Customers will run this linear slide into its ends under full motor torque. Design the stop that takes the blow; four go into each slide, so 8,000 a year.

Datum is the face of the end block. The stop sits in a blind hole 4 mm across and 5 mm deep, with a 0.3 mm lead-in, and has to stay there without glue or tools. The carriage meets it with a flat steel plate, backed by a post 5.4 mm across. Contact must begin 2 mm in front of the block's face, because the slide's travel is counted from there.

Two stops share up to 1,038 N, so each takes 519 N. Grease and shop dust are present.

The stop has to give under the blow and hold itself in a plain hole, so one piece of TPU does both jobs. It is injection moulded and parted under the head.

The head is 6 mm across and 2 mm high, which sets the contact point. Its rounded edge leaves a flat top about 4.7 mm wide; 519 N on that is 30 MPa. How far it squashes has to be tested.

The peg is 4.2 mm at its root and 4 mm long, so it is a light press in the 4 mm hole and doesn't reach the bottom. Four ribs bring it to 4.6 mm over all. They crush on the way in and grip. A 0.5 mm chamfer starts the peg into the hole.

The part in FreeCAD (millimetres):

```python
"""Buffer."""

import math
import FreeCAD as App
import Part
from FreeCAD import Vector

MOULD_DRAFT = 1
BUFFER_D = 6
BUFFER_T = 2
PEG_D = 4.2
PEG_L = 4
PEG_RIBS, RIB_D, RIB_L, OVER_RIBS = 4, 1.2, 3.2, 4.6  # crush ribs
UP = Vector(0, 0, 1)
DOWN = Vector(0, 0, -1)


def cones(mouths, way, d, length, draft):
    """Moulded pins, or the holes that pins leave: d at the mouth, and narrower along way."""
    end_r = d / 2 - length * math.tan(math.radians(draft))
    return [Part.makeCone(d / 2, end_r, length, mouth, way) for mouth in mouths]


buffer = cones([Vector(0, 0, 0)], UP, BUFFER_D, BUFFER_T, 5)[0]
buffer = buffer.makeFillet(0.5, [e for e in buffer.Edges if abs(e.CenterOfMass.z - BUFFER_T) < 0.01])

peg = cones([Vector(0, 0, 0)], DOWN, PEG_D, PEG_L, MOULD_DRAFT)[0]
peg = peg.makeChamfer(0.5, [e for e in peg.Edges if abs(e.CenterOfMass.z + PEG_L) < 0.01])

rib_r = (OVER_RIBS - RIB_D) / 2
angles = [math.radians(45 + i * 360 / PEG_RIBS) for i in range(PEG_RIBS)]
ribs = [Vector(rib_r * math.cos(a), rib_r * math.sin(a), 0) for a in angles]

result = buffer.multiFuse([peg] + cones(ribs, DOWN, RIB_D, RIB_L, MOULD_DRAFT)).removeSplitter()
Part.show(result)
```
